The roughing line of an ultra-high-vacuum station runs level through a tube of 76.2 mm outside diameter, and this branch joins a 47.6 mm opening in the tube's underside to a spare DN50 knife-edge flange that faces straight down. Measured from the line's axis, the sealing face lies 83 mm below; the flange is 16 mm thick, bored 47.6 mm, with a 50.9 mm socket cut halfway through from behind, and a fitter must get M8 nuts onto the studs behind it. The joints have to be leak tight at ultra-high vacuum with atmosphere outside, and stand baking at 150 °C; 20 are needed a year.

This is a short pipe between two bores of 47.6 mm, so I use standard vacuum tube, 50.8 x 1.6 mm in 304L. Its bore meets both openings without a step, and its outside enters the flange's socket with 0.1 mm of play. Air pressure hardly loads it: 0.101 x 25.4 / 1.6 = 1.6 MPa.

The tube is sawn, and one end is milled to a saddle of 76.2 mm diameter. It sits on the line and does not reach into it, so nothing narrows the flow and the weld follows one edge. The square end stops 75 mm from the line's axis, on the floor of the socket, where it is welded from the vacuum side. The socket's narrow gap then stays in air and cannot trap gas.

Between the line and the back of the flange 28.9 mm remain, enough to bring in 6.8 mm nuts from the side. The tube is passivated after welding.

The part in FreeCAD (millimetres):

```python
"""Down branch. The line's axis is the Y axis, and +Z points down from it to the flange."""

import FreeCAD as App
import Part
from FreeCAD import Vector

CF50_THICK = 16
TUBE_50_D = 50.8
TUBE_50_WALL = 1.6
TUBE_75_D = 76.2
DRAIN_DROP = 83


def bore(d, wall):
    return d - 2 * wall


reach = DRAIN_DROP - CF50_THICK / 2

tube = Part.makeCylinder(TUBE_50_D / 2, reach)
inside = Part.makeCylinder(bore(TUBE_50_D, TUBE_50_WALL) / 2, reach)
run = Part.makeCylinder(
    TUBE_75_D / 2, 2 * TUBE_50_D, Vector(0, -TUBE_50_D, 0), Vector(0, 1, 0)
)

result = tube.cut(inside).cut(run)
Part.show(result)
```
